- Removable cover in the back of an indoor robot's body. It gives a hand access to the electronics and carries the cooling fan.
- Datum: centre of the bay in the rear shell, 370 mm above the floor; depths from the body's centre plane.
- Bay: 211 wide, 191 high, corner radius about 24 at its floor, widening outward by 1°. The floor lies at 184, the body's curved skin at about 211.
- The bay's floor takes 3.5 mm thread-forming screws at (±88, ±78).
- Fan: 60 x 60 x 15 mm, four holes on 50 square, 35 g; it may reach in through the bay.
- Heat to carry off: up to 45 W. No finger may reach the blades.
- Should look like one surface with the body; wiped daily. 1,000 a year.

The outside simply continues the body's curve, so moulding is the natural process: painted ABS, 3.2 mm thick like a body shell.

The edge narrows outward. At the skin it stays 0.8 to 1.5 mm clear of the bay, as paint and uneven shrinkage need room.

Four wells sink the screw heads down to the bay's floor, leaving 2.5 mm under each head. The screws then clamp solid plastic and don't pull on the curved skin.

Carrying off 45 W at a 10 K rise takes 45 / (1.2 × 1005 × 10) = 3.7 litres of air a second. Seven slots over the fan open about 1,130 mm², so the air moves at 3.3 m/s. Each is 3.5 mm wide, too narrow for a finger.

The fan screws to four bosses inside, which hold it 10 to 16 mm behind the skin. Left open, the gap round it would measure about 2,200 mm², nearly twice the slots, and much of the air would turn back into the body. Four straight walls therefore run from boss to boss and from the skin to the fan's face, 57 mm apart inside, so the air that the fan moves has only the slots to leave by. They are 1.5 mm thick at the fan and up to 1.8 at the skin, under 60% of its 3.2, to keep sink marks out of the painted face.

The stream narrows to some 0.6 of the slots' area, so they hold back about 1.2 / 2 × (3.3 / 0.6)² = 18 Pa. The fan bought must move 3.7 litres a second against that at least.

CAD program (CadQuery, mm):

```python
"""Hatch, drawn with its outside toward -Y. z is the height above the floor, so the bay's centre lies at z = 370; y = 0 is the body's centre plane."""

import math
import cadquery as cq

WALL, THIN_WALL = 3.2, 2.5
DRAFT = 1.5
PILOTS = {2.9: 2.3, 3.5: 2.8, 4.2: 3.3}  # for thread-forming screws
CLEAR = {2.9: 3.2, 3: 3.4, 3.5: 3.9, 4: 4.5, 4.2: 4.5, 5: 5.5, 6: 6.6, 8: 8.4}
TRUNK = [(55, 234, 210), (110, 239, 214), (170, 240, 215), (255, 239, 216), (340, 235, 213), (425, 227, 205), (485, 219, 197),
         (560, 205, 186), (640, 186, 170), (730, 163, 147), (820, 139, 122), (890, 120, 102)]  # height, half width, half depth
FULL_LOW, FULL_HIGH, FULL_FROM = 3.2, 2.2, 540  # how square the plan is at the foot and at the neck
HATCH_Z, HATCH_SIZE, HATCH_R, HATCH_SEAT = 370, (210, 190), 24, 184
HATCH_SCREWS = [(x, HATCH_Z + z) for x in (-88, 88) for z in (-78, 78)]
FAN_D, FAN_PITCH, FAN_SEAT, FAN_WALL = 60, 50, 194, 1.5


def sin(degrees):
    return math.sin(math.radians(degrees))


def cos(degrees):
    return math.cos(math.radians(degrees))


def tan(degrees):
    return math.tan(math.radians(degrees))


def pair(x, y):
    return [(-x, y), (x, y)]


def rods(d, start, end, at, draft):
    """Round bodies along -Y, d across at start, which grow by their draft toward end."""
    length = end - start
    cones = [
        cq.Solid.makeCone(d / 2, d / 2 + length * tan(draft), length, cq.Vector(x, -start, z), cq.Vector(0, -1, 0))
        for x, z in at
    ]
    return cq.Workplane(obj=cq.Compound.makeCompound(cones))


def tapered(w, h, r, stations):
    """A ruled body about the bay's centre through a rounded panel at each station (distance toward -Y, grown)."""
    panels = [
        cq.Sketch().rect(w + 2 * grown, h + 2 * grown).vertices().fillet(r + grown).moved(cq.Location(cq.Vector(0, 0, out)))
        for out, grown in stations
    ]
    return cq.Workplane("XZ", origin=(0, 0, HATCH_Z)).placeSketch(*panels).loft(ruled=True)


def arch(half, high, full, origin, draft=0.0):
    """Half a superellipse over the origin's x; full is 2 for an ellipse and more for a squarer curve. Its feet lean in by the draft."""
    lean, turns, count = tan(draft) * abs(high), [k * 180 / 400 for k in range(401)], 16
    rise = [sin(t) ** (2 / full) if 0 < t < 180 else 0 for t in turns]
    fine = [
        origin + cq.Vector((half - lean * r) * math.copysign(abs(cos(t)) ** (2 / full), cos(t)), high * r, 0)
        for t, r in zip(turns, rise)
    ]
    run = [0.0]
    for a, b in zip(fine, fine[1:]):
        run.append(run[-1] + (b - a).Length)
    points = [fine[0]]
    for k in range(1, count):
        s = run[-1] * k / count
        i = sum(r <= s for r in run) - 1
        points.append(fine[i] + (fine[i + 1] - fine[i]) * ((s - run[i]) / (run[i + 1] - run[i])))
    points.append(fine[-1])
    ways = [cq.Vector(-lean, way * high, 0).normalized() * (run[-1] / count) for way in (1, -1)]
    return cq.Edge.makeSpline(points, tangents=ways, parameters=[float(k) for k in range(count + 1)], scale=False)


def trunk_line():
    line = cq.Edge.makeSpline([cq.Vector(*row) for row in TRUNK])
    return [line.positionAt(k / 400).toTuple() for k in range(401)]


TRUNK_LINE = trunk_line()


def trunk_at(z, inset=0.0):
    """Half width, half depth and fullness of the body at a height, that far under its skin."""
    k = min(max(sum(row[0] < z for row in TRUNK_LINE), 1), len(TRUNK_LINE) - 1)
    (z0, *low), (z1, *high) = TRUNK_LINE[k - 1], TRUNK_LINE[k]
    sizes = [u + (v - u) * (z - z0) / (z1 - z0) - inset * math.hypot(1, (v - u) / (z1 - z0)) for u, v in zip(low, high)]
    return *sizes, FULL_LOW + (FULL_HIGH - FULL_LOW) * (max(z - FULL_FROM, 0) / (TRUNK[-1][0] - FULL_FROM)) ** 2


def heights(count=24):
    return [TRUNK[0][0] + (TRUNK[-1][0] - TRUNK[0][0]) * k / count for k in range(count + 1)]


def trunk(inset=0.0, past=0.0):
    """The half of the body toward -Y, that far under its skin; it reaches past the centre plane."""
    sections = []
    for z in heights():
        half, deep, full = trunk_at(z, inset)
        curve = arch(half, -deep - past, full, cq.Vector(0, past, z), DRAFT)
        sections.append(cq.Wire.assembleEdges([curve, cq.Edge.makeLine(curve.endPoint(), curve.startPoint())]))
    return cq.Workplane(obj=cq.Solid.makeLoft(sections))


def wells(seat, at, inset, d, depth=40):
    """Screw wells whose floor, one thin wall thick, stands on the seat."""
    wall = inset * THIN_WALL / WALL
    return rods(d + 2 * wall, seat + THIN_WALL - wall, seat + depth, at, draft=1)


def hatch_form(inset):
    return trunk(inset, inset / 2).cut(wells(HATCH_SEAT, HATCH_SCREWS, inset, d=8))


hatch = (
    hatch_form(0)
    .intersect(tapered(*HATCH_SIZE, HATCH_R, [(170, 0.2), (222, -0.6)]))
    .cut(hatch_form(WALL))
)

# drafted bosses from their top down into the wall, each with the pilot hole of a thread-forming screw
within = hatch_form(WALL / 2)
for z, depth in ((HATCH_Z - FAN_PITCH / 2, 16), (HATCH_Z + FAN_PITCH / 2, 12)):
    at = pair(FAN_PITCH / 2, z)
    hatch = hatch.union(rods(2 * 4.2 + 0.4, FAN_SEAT, 220, at, draft=0.7).intersect(within))
    hatch = hatch.cut(rods(PILOTS[4.2], FAN_SEAT, FAN_SEAT + depth, at, draft=-0.6))

# walls from boss to boss lead the fan's air to the slots; their corners are round about the bosses' axes
outer, inner = (
    tapered(w, w, (w - FAN_PITCH) / 2, [(FAN_SEAT, 0), (220, way * (220 - FAN_SEAT) * tan(0.6))])
    for w, way in ((FAN_D, 1), (FAN_D - 2 * FAN_WALL, -1))
)
hatch = hatch.union(outer.cut(inner).intersect(within))

hatch = hatch.cut(
    cq.Workplane("XZ", origin=(0, 1 - HATCH_SEAT, 0)).pushPoints(HATCH_SCREWS).circle(CLEAR[3.5] / 2).extrude(5)
)
for k in range(-3, 4):
    length = 2 * math.sqrt((FAN_D / 2 - 2) ** 2 - (7 * k) ** 2) - 4 * (abs(k) == 3)
    hatch = hatch.cut(cq.Workplane("XZ", origin=(0, -198, HATCH_Z + 7 * k)).slot2D(length, 3.5).extrude(22))

result = hatch
```
